The thin aluminium sandwich dish of a satellite's radar, one a year, needs stiffening across its back. Two round feet 40 across are already bonded there, with flat tops in one plane and centres 697 apart; this part joins them. A 3 mm insulating blanket keeps the Sun off the dish's back; the feet pass through it, and the brace lies outside. It must survive 6 g at launch and a hand leaning on its middle with 150 N, and must not strain the dish as both warm and cool in orbit.

Warming decides the material: the dish is aluminium, so an aluminium brace grows with it and does not pull on the feet, as long as both are equally warm. A bare black tube is not: it goes through sunlight and shadow outside the dish's blanket, and can differ from the dish by tens of kelvin. At 30 K its length between the feet changes by 0.5 mm more than the dish's, which strains the dish. So once the brace is bonded on, I have tube, ends and feet wrapped in the same 3 mm blanket. Round each foot the wrap fills the 46 mm hole in the dish's blanket, and is taped to it without a gap.

In shadow the bare tube would lose some 80 W. The blanket lets about 3% of that through, 2.5 W, which cools 1.1 kg of aluminium by 6 K in an orbit's 36 minutes of shadow. That leaves 0.1 mm between the feet. With the tube about 100 above the dish, it bows the dish by 0.1 × 697 / (8 × 100) = 0.09 mm at most, under a thirtieth of the 94 GHz radar's 3.2 mm wave, which hardly touches the beam.

I take a box section 80 by 40 with a 2 mm wall, laid flat. The 80 mm side covers each 40 mm foot completely, which gives 1,250 mm² of bond a foot and forgives some error in their position. A hand's 150 N at mid-span makes 26 N m, only 4 MPa, and bends the tube by about 0.1 mm. It weighs 1.1 kg and its blanket 0.1 kg, so 6 g adds just 70 N.

The tube is 856 long and runs 80 past each foot's centre. It is 6061 section sawn square and painted black. It has no holes, because screws would need threads in the feet and bring point loads into a thin skin.

CAD program (FreeCAD, mm):

```python
"""Dish brace. Once bonded on, it is wrapped with its feet in the same 3 mm blanket as the dish."""

import FreeCAD as App
import Part
from FreeCAD import Vector

BOND = 0.1
FOCAL = 1770
DISH_AXIS_Y = -3060
DISH_VERTEX_Z = 1259
DISH_SKIN = 0.8
DISH_CORE = 40
DISH_ZONE = 50
BRACE_ENDS, BRACE = ((610, -3905), (-200, -3645)), (80, 40, 2)
DISH_BACK = DISH_CORE + DISH_SKIN + 2 * BOND


def dish_back(x, y):
    """Mean height of the dish's back skin."""
    return DISH_VERTEX_Z + DISH_BACK - (x * x + (y - DISH_AXIS_Y) ** 2 + DISH_ZONE ** 2 / 8) / (4 * FOCAL)


BRACE_TOPS = [Vector(x, y, dish_back(x, y) + 95) for x, y in BRACE_ENDS]
BRACE_RUN = BRACE_TOPS[1] - BRACE_TOPS[0]


def box_section(w, h, wall):
    outer = Part.makePlane(w, h, Vector(-w / 2, -h / 2, 0))
    inner = Part.makePlane(w - 2 * wall, h - 2 * wall, Vector(wall - w / 2, wall - h / 2, 0))
    return outer.cut(inner).Faces[0]


tube = box_section(*BRACE).extrude(Vector(0, 0, BRACE_RUN.Length))

result = tube
Part.show(result)
```
